Inside an oil-filled drum motor, six PVC-insulated cable cores are joined to PTFE motor leads. The joints lie in a trough in the fixed steel shaft. Something must hold them there and keep oil out of the cable.

- Trough: 60 mm long, 12 mm wide, round ends. Its floor is 4.5 mm below the shaft's axis and its rims 9.2 mm above.
- An 8 mm bore on the axis runs from the trough's outer end to the cable gland, carrying the six cores.
- Joints: six crimps, 3.2 mm thick and 15 mm long, in two layers centred 1.9 mm above and below the axis.
- The leads leave upward, towards the motor.
- Mineral oil at about 80 °C and an estimated 0.2 bar must reach neither the PVC nor the copper strands.
- The joints carry 400 V and are made with the shaft already in place.
- 10,000 motors a year, 20,000 hours each.

Oil can reach the cable along the bore and between the copper strands, so a cover over the trough would not be enough. The joints have to be buried. An oil-proof epoxy is poured round them in place and bonds to the steel. It is thixotropic, so it stays where it is put.

The resin fills the trough from its floor to 8.5 mm above the axis, 13 mm deep. That covers the upper crimps, whose tops are at 3.5 mm, by 5 mm. It also stays 0.7 mm below the trough's rims, so it does not run over the shaft.

At the outer end the resin continues 10 mm into the 8 mm bore and closes the gaps between the cores. The PVC then ends inside the resin, and only the PTFE leads come out into the oil.

Resin round the insulated leads and crimps alone would not keep the oil out of the cable. Epoxy does not bond to plain PTFE, so oil would creep along the leads to the crimps, and it does not fill the strands inside the insulated crimps, so oil that enters a lead at the motor would run on through the joint. Each PTFE lead is therefore stripped 5 mm further than its crimp needs. After crimping, the bare strands between the crimp and the PTFE are filled with solder and cleaned of flux; the resin grips the solid metal and shuts both paths.

The bare lengths must stay at least 1.5 mm from each other and from the steel. They are about 1 mm thick and stand straight out of their crimps, whose centres are 3.8 mm apart. That leaves 2.8 mm between them and 1.7 mm to the trough's walls. A jig holds the leads so until the resin has set.

The model, in OpenSCAD:

```openscad
// Potting. Stiff resin round the cable's joints, which shuts the bore and the strands against the oil.
// It grips a bare, solder-filled length of each lead, 5 mm long, next to the crimp.
// z runs along the shaft's axis, from the shaft's motor end towards the cable gland; +x is up, out of the trough.

$fn = 96;

WIDTH = 412;
HOUSING_L = 26;
SEAT_L = 24;
COLLAR = 2;
CABLE_BORE = 8;
SHIM = 0.5;

// for the cable's six joints
TROUGH_W = 12;
TROUGH_L = 60;
TROUGH_FLOOR = -4.5;
TROUGH_Y = 140;
POTTING_TOP = 8.5;
POTTING_PLUG = 10;

STACK_L = 70;
SHIELD_L = 33;
FACE = 8;

// gaps in the motor's gear; here they only help to place the trough along the shaft
THRUST = 0.5;
FLOAT = 0.25;

PLANET_2_L = FACE + 2 * THRUST;
BOX_L = 24;
POST_H = 2 * (PLANET_2_L + FLOAT);
FACE_Y = WIDTH / 2;
GEAR_SHAFT_Y = -FACE_Y + HOUSING_L + SHIM;
PLATE_Y = GEAR_SHAFT_Y + COLLAR + SEAT_L;
BOX_Y = PLATE_Y + POST_H;
FRONT_Y = BOX_Y + BOX_L + SHIELD_L;
REAR_Y = FRONT_Y + STACK_L;
REAR_HUB_END = SHIELD_L + SEAT_L - 2;
CABLE_SHAFT_Y = REAR_Y + REAR_HUB_END - SEAT_L;
TROUGH_Z = TROUGH_Y - CABLE_SHAFT_Y;

module trough(top) {
    translate([TROUGH_FLOOR, 0, TROUGH_Z])
        rotate([90, 0, 90])
            linear_extrude(height = top - TROUGH_FLOOR)
                hull()
                    for (side = [-1, 1])
                        translate([0, side * (TROUGH_L - TROUGH_W) / 2])
                            circle(d = TROUGH_W);
}

module potting() {
    union() {
        trough(POTTING_TOP);
        translate([0, 0, TROUGH_Z])
            cylinder(h = TROUGH_L / 2 + POTTING_PLUG, d = CABLE_BORE);
    }
}

potting();
```
